- Floor, rear and front faces of a PC power supply, 150 wide, 86 high, 140 deep (mm). A 0.76 thick lid closes sides and top.
- Zero: middle of the rear face's lower edge; x right seen from the front, y back, z up.
- Rear, x/z: 6-32 screws 69/80, -69/80, 69/16, -45/6; fan 80 at 23/42.3, screws 71.5 square, blowing out; mains inlet 27.5x20 at -46/23.3, outlet 32.5x25 at -46/60.6, M3 screws 40 apart.
- Front, x/z: cord bushing 12.7, flats 11.4, at -52/68; lead bushing 22.2, flats 19.6, at 50/68. The leads, up to 2.4 thick, arrive with plugs on. Air enters here.
- Board on M3 points x ±61, y -128 and -40, underside z 8.
- Earth: one M4 ring each for inlet and cord.
- A 12 mm test finger must not get in.
- 1.3 kg at 5 g: 64 N.
- 200 yearly.

Everything in the supply is mounted on one U of 1.21 mm DX51D, so it can be built and wired with the sides and top open. It is laser cut, folded and tumbled. It stays unpainted, so earth rings and lid meet zinc instead of paint.

- **Size:** the U is 148.5 mm wide and 85.2 mm high, which leaves the lid's 0.76 mm inside 150 x 86.
- **Fan openings:** arcs at most 6 mm wide, 23 cm² in all. The front's 3.5 mm slots add up to 28 cm², so the inlet is the wider of the two. Both keep the finger out.
- **Lead exit:** a 3.5 mm throat runs up to the front face's edge. The leads drop in through it, so no plug has to be threaded through the hole.
- **Lid fixings:** skirts 15 mm high along the floor and a tab on top of each face take six clinch nuts. The tabs tie both tall faces to the lid.
- **Rear screws:** four 6-32 clinch nuts share the shock, 64 / 4 = 16 N each when it runs straight back or forward. An upward one acts about 70 mm in front of the screws and levers the rear face off at its foot: 64 x 70 / (70 + 80) = 30 N on each lower nut, only 5 MPa in the screw. The two upper nuts and the one at 69/16 sit 5.2 mm from the face's edges and need 5.6 mm, so these edges must be backed while the nuts are pressed in, or they bulge against the lid.
- **No selector holes:** the supply has no selector, so the rear face has no holes for one. Two 3 mm holes at z 72.3, 31.6 mm apart, would run into the outlet's upper corners and stay open by 1.4 mm beside its flange.
- **Outlet screws:** clinch nuts would sit 3.75 mm from the edge of the outlet's cut-out and need 4.8 mm. These two holes are therefore plain 3.4 mm ones, for loose M3 lock nuts, which a spanner holds from inside before the fan goes in. The screws are 10 mm long: the outlet's flange, the sheet and the nut take 3 + 1.2 + 4 = 8.2 mm. The inlet's cut-out is narrower and leaves 6.25 mm, so its screws keep their clinch nuts.

The part in CadQuery (millimetres):

```python
"""Supply base. Rear face, floor and front face; the lid covers the sides and the top, and is screwed to all three."""

import math

import cadquery as cq

X, Y, Z = cq.Vector(1, 0, 0), cq.Vector(0, 1, 0), cq.Vector(0, 0, 1)
T, BEND_R = 1.21, 1.0  # 18 gauge sheet, inside radius
THIN = 0.76  # 22 gauge: the supply's lid
RELIEF = 0.9
M3_CLINCH = 4.2
M3_CLEAR = 3.4  # the outlet's screws: loose lock nuts, as clinch nuts would sit too near its cut-out
M4 = 4
UNC6_CLINCH = 4.8
FAN_SINK_HOLE = 5.4
FAN_SINK_D = 7
FAN_80 = dict(side=80, deep=25, pitch=71.5, hole=4.3, rim=4, bore=76.4, hub=35, lead=160, camber=0.14)  # lead: angle of the strut that carries the leads
PSU_W, PSU_H, PSU_D = 150, 86, 140
PSU_SCREWS = [(69, 80), (-69, 80), (69, 16), (-45, 6)]  # PS/2 pattern
PSU_FAN = (23, 42.3)
PSU_ARCS = [(35, 6, 35), (24.5, 6, 30), (14.2, 5.5, 25)]  # radius, width, half angle
PSU_EYES_R, PSU_EYE_D = 6.2, 4
IEC_X, INLET_Z, OUTLET_Z, IEC_PITCH = -46, 23.3, 60.6, 40  # IEC 60320
INLET_CUT = (27.5, 20)
OUTLET_CUT = (32.5, 25)
PSU_LID_SCREWS = (-108, -50)
PSU_LID_SCREW_Z = 9
PSU_SKIRT = 15
PSU_SKIRT_Y = (-118, -30)
PSU_TABS, PSU_TAB, PSU_TAB_SCREW = [(-41, 0, -1), (-3.5, -PSU_D, 1)], (34, 13), 8  # they tie the two faces to the lid: x, y and the way they point; width, length
PSU_VENT_W, PSU_VENT_PITCH, PSU_VENTS = 3.5, 7, [((0, 34), 17, 36), ((-3.5, 68), 10, 22)]  # rows: middle, count, length
PSU_BOARD_Y = -84
PSU_BOARD_HOLES = [(x, y) for x in (-61, 61) for y in (-44, 44)]
CORD_EXIT, LEADS_EXIT = (-52, 68), (50, 68)  # x, z in the front face
CORD_BUSHING = (12.7, 11.4, 7.2)
LEAD_BUSHING = (22.2, 19.6, 12)
INLET_STUD, CORD_STUD = (-67, -24), (-66, 50)  # the earth of the inlet: x, y on the floor; of the cord: x, z on the front face


def wall_y(y):
    """Workplane across the supply: (x, z), facing the front."""
    return cq.Workplane("XZ", origin=(0, y, 0))


def square(pitch, centre=(0, 0)):
    return [(centre[0] + a * pitch / 2, centre[1] + b * pitch / 2) for a in (-1, 1) for b in (-1, 1)]


def flange(body, a, b, out, up, length):
    """Folds a flange on the body. a to b is the bend's outer corner; the sheet runs toward it along out and turns along up."""
    a, b = cq.Vector(*a), cq.Vector(*b)
    along = out.cross(up)
    plane, width = cq.Plane(a if (b - a).dot(along) > 0 else b, out, along), (b - a).Length
    r = BEND_R + T
    for start, span, reach in ((-RELIEF, RELIEF, r + 0.5), (0, width, r), (width, RELIEF, r + 0.5)):
        notch = cq.Workplane(plane).workplane(offset=start).moveTo(-reach, 0).rect(reach + T, T, centered=False).extrude(span)
        body = body.cut(notch)
    bend = (
        cq.Workplane(plane)
        .moveTo(-r - 0.4, 0)
        .lineTo(-r, 0)
        .tangentArcPoint((0, r), relative=False)
        .lineTo(0, length)
        .lineTo(-T, length)
        .lineTo(-T, r)
        .tangentArcPoint((-r, T), relative=False)
        .lineTo(-r - 0.4, T)
        .close()
        .extrude(width)
    )
    return body.union(bend)


def polar(radius, angle):
    return radius * math.cos(math.radians(angle)), radius * math.sin(math.radians(angle))


def arc_slot(plane, radius, width, angle):
    """Round-ended slot along an arc about the origin, angle to each side of x."""
    inner, outer = radius - width / 2, radius + width / 2
    tip_r = math.hypot(radius, width / 2)
    tip = angle + math.degrees(math.atan2(width / 2, radius))
    return (
        plane.moveTo(*polar(outer, -angle))
        .threePointArc((outer, 0), polar(outer, angle))
        .threePointArc(polar(tip_r, tip), polar(inner, angle))
        .threePointArc((inner, 0), polar(inner, -angle))
        .threePointArc(polar(tip_r, -tip), polar(outer, -angle))
        .close()
        .extrude(T)
    )


def flatted(d, flats):
    return cq.Sketch().circle(d / 2).rect(d + 1, flats, mode="i")


half, top = PSU_W / 2 - THIN, PSU_H - THIN

# rear face, floor and front face
inside = (
    cq.Workplane("XY", origin=(0, -PSU_D / 2, T))
    .box(2 * half, PSU_D - 2 * T, top, centered=(True, True, False))
    .edges("|X and <Z")
    .fillet(BEND_R)
)
base = (
    cq.Workplane("XY", origin=(0, -PSU_D / 2, 0))
    .box(2 * half, PSU_D, top, centered=(True, True, False))
    .edges("|X and <Z")
    .fillet(BEND_R + T)
    .cut(inside)
)
base = base.edges("|Y").edges(">Z").chamfer(1)

for side in (-1, 1):
    base = flange(base, *[(side * half, y, 0) for y in PSU_SKIRT_Y], X * side, Z, PSU_SKIRT)
for x, y, way in PSU_TABS:
    base = flange(base, *[(x + side * PSU_TAB[0] / 2, y, top) for side in (-1, 1)], Z, Y * way, PSU_TAB[1])

# rear face: fan grille
base = base.cut(wall_y(0).center(*PSU_FAN).polarArray(PSU_EYES_R, 0, 360, 4).circle(PSU_EYE_D / 2).extrude(T))
for radius, width, angle in PSU_ARCS:
    for k in range(4):
        quarter = wall_y(0).center(*PSU_FAN).transformed(rotate=(0, 0, 90 * k))
        base = base.cut(arc_slot(quarter, radius, width, angle))

# rear face: inlet, outlet and screws
for z, size, hole in ((INLET_Z, INLET_CUT, M3_CLINCH), (OUTLET_Z, OUTLET_CUT, M3_CLEAR)):
    base = base.cut(wall_y(0).center(IEC_X, z).rect(*size).extrude(T).edges("|Y").fillet(2))
    base = base.cut(wall_y(0).center(IEC_X, z).rarray(IEC_PITCH, 1, 2, 1).circle(hole / 2).extrude(T))
base = base.cut(wall_y(0).pushPoints(PSU_SCREWS).circle(UNC6_CLINCH / 2).extrude(T))
base = (
    base.copyWorkplane(cq.Workplane("ZX"))
    .pushPoints([(z, x) for x, z in square(FAN_80["pitch"], PSU_FAN)])
    .cskHole(FAN_SINK_HOLE, FAN_SINK_D, 90, depth=T + 0.1)
)

# front face: air inlet and cable exits
front = T - PSU_D
for middle, count, length in PSU_VENTS:
    base = base.cut(
        wall_y(front).center(*middle).rarray(PSU_VENT_PITCH, 1, count, 1).slot2D(length, PSU_VENT_W, 90).extrude(T)
    )
for place, bushing in ((CORD_EXIT, CORD_BUSHING), (LEADS_EXIT, LEAD_BUSHING)):
    base = base.cut(wall_y(front).center(*place).placeSketch(flatted(*bushing[:2])).extrude(T))
# the leads come with their plugs on, and drop in through this throat
throat = PSU_H - LEADS_EXIT[1]
base = base.cut(wall_y(front).center(LEADS_EXIT[0], LEADS_EXIT[1] + throat / 2).rect(PSU_VENT_W, throat).extrude(T))

# board, lid and earth fixings
base = base.cut(
    cq.Workplane("XY").pushPoints([(x, PSU_BOARD_Y + y) for x, y in PSU_BOARD_HOLES]).circle(M3_CLINCH / 2).extrude(T)
)
base = base.cut(
    cq.Workplane("YZ", origin=(-half, 0, 0))
    .pushPoints([(y, PSU_LID_SCREW_Z) for y in PSU_LID_SCREWS])
    .circle(M3_CLINCH / 2)
    .extrude(2 * half)
)
base = base.cut(
    cq.Workplane("XY", origin=(0, 0, top - T))
    .pushPoints([(x, y + way * PSU_TAB_SCREW) for x, y, way in PSU_TABS])
    .circle(M3_CLINCH / 2)
    .extrude(T)
)
base = base.cut(cq.Workplane("XY").center(*INLET_STUD).circle(M4 / 2).extrude(T))
base = base.cut(wall_y(front).center(*CORD_STUD).circle(M4 / 2).extrude(T))

result = base
```
